A welding torch's neck has a live copper core and a steel jacket that people touch; at its rear end the two must be kept apart. Measure forward from the front face of the live brass plug, which is 20.8 mm across. A plastic-sleeved conductor, 13.9 mm across, comes out of it. The jacket, 17 mm outside and 14 mm inside, starts 10 mm ahead. The plug sits in a 21 mm bore that ends at 4 mm. A metal nut, screwed over the socket, pulls back on this piece at 17 mm with about 3 kN, to press the plug onto its contact; it has 28.5 mm of room behind that shoulder and a 23.3 mm bore ahead of it, and ends at 28 mm. It can reach 120 °C. Yearly need: 300.

It has to insulate while clamped hot, and a thermoplastic would creep and let the contact go loose. I turn it from phenolic laminate rod.

The nut pulls on a 28 mm collar, and the force leaves through the rear face onto the plug. Between its chamfers that face is a ring of 19.8 by 15 mm, 131 mm², so it sees about 23 MPa. The collar starts at 6 mm, 2 mm clear of the socket's end, and so all the force reaches the plug.

The first 10 mm are bored to 14 mm for the sleeved conductor and keep the jacket that far from live brass. From there a 17.1 mm bore takes the jacket over 24 mm, with 0.1 mm for glue. The 23 mm front end runs to 34 mm, 6 mm past the nut, so the nut can't touch the jacket.

CAD program (build123d, mm):

```python
"""Neck insulator, with forward along +z. The plug's front face, from which the brief measures, is at z = 104."""

from functools import cache
from build123d import *

V = Vector


def outline(corners, grow=0):
    """A sketch through corners (x, y) or (x, y, radius)."""
    with BuildSketch() as sketch:
        turn = sum(a[0] * b[1] - a[1] * b[0] for a, b in zip(corners, [*corners[1:], corners[0]]))
        Polygon(*[c[:2] for c in (corners if turn > 0 else corners[::-1])], align=None)
        for x, y, *radius in corners:
            if radius:
                fillet(sketch.vertices().sort_by_distance((x, y, 0))[0], radius[0])
        if grow:
            offset(amount=grow)
    return sketch.sketch


def steps(start, *lengths):
    """One side of a turned profile as (radius, z), from (diameter, where it ends) or, for a cone, (diameter, where it ends, diameter there)."""
    points = []
    for d, end, *last in lengths:
        points += [p for p in ((d / 2, start), ((last or [d])[0] / 2, end)) if p not in points]
        start = end
    return points


def profile(outside, inside=None, edge=0.5):
    """The closed half section of a round piece, with its square outer corners chamfered."""
    ring = outside + (inside[::-1] if inside else [(0, outside[-1][1]), (0, outside[0][1])])
    points = []
    for before, here, after in zip(ring[-1:] + ring, ring, ring[1:] + ring[:1]):
        a, b = V(here) - V(before), V(after) - V(here)
        if edge and here[0] and a.normalized().cross(b.normalized()).Z > 0.99:
            c = min(edge, 0.4 * a.length, 0.4 * b.length)
            points += [(round(p.X, 3), round(p.Y, 3)) for p in (V(here) - a.normalized() * c, V(here) + b.normalized() * c)]
        else:
            points.append(here)
    return points


def spun(points, plane=Plane.XY, mode=Mode.ADD):
    """Revolves a half section (radius, z) about the plane's normal."""
    revolve(Plane(plane.origin, plane.x_dir, -plane.y_dir) * outline(points), Axis(plane.origin, plane.z_dir), mode=mode)


CORE_D = 21
PLUG_END = 104
JACKET_D = 17
JACKET_WALL = 1.5
JACKET_FROM = 114
JACKET_BORE, JOINT_GAP = JACKET_D - 2 * JACKET_WALL, 0.1  # the gap, on the diameter, takes the glue
NECK_INSULATOR = profile(steps(PLUG_END, (CORE_D - 0.2, 110), (28, 121), (23, 138)), steps(PLUG_END, (JACKET_BORE, JACKET_FROM), (JACKET_D + JOINT_GAP, 138)))


@cache
def make_neck_insulator():
    with BuildPart() as insulator:
        spun(NECK_INSULATOR)
    return insulator.part


result = make_neck_insulator()
```
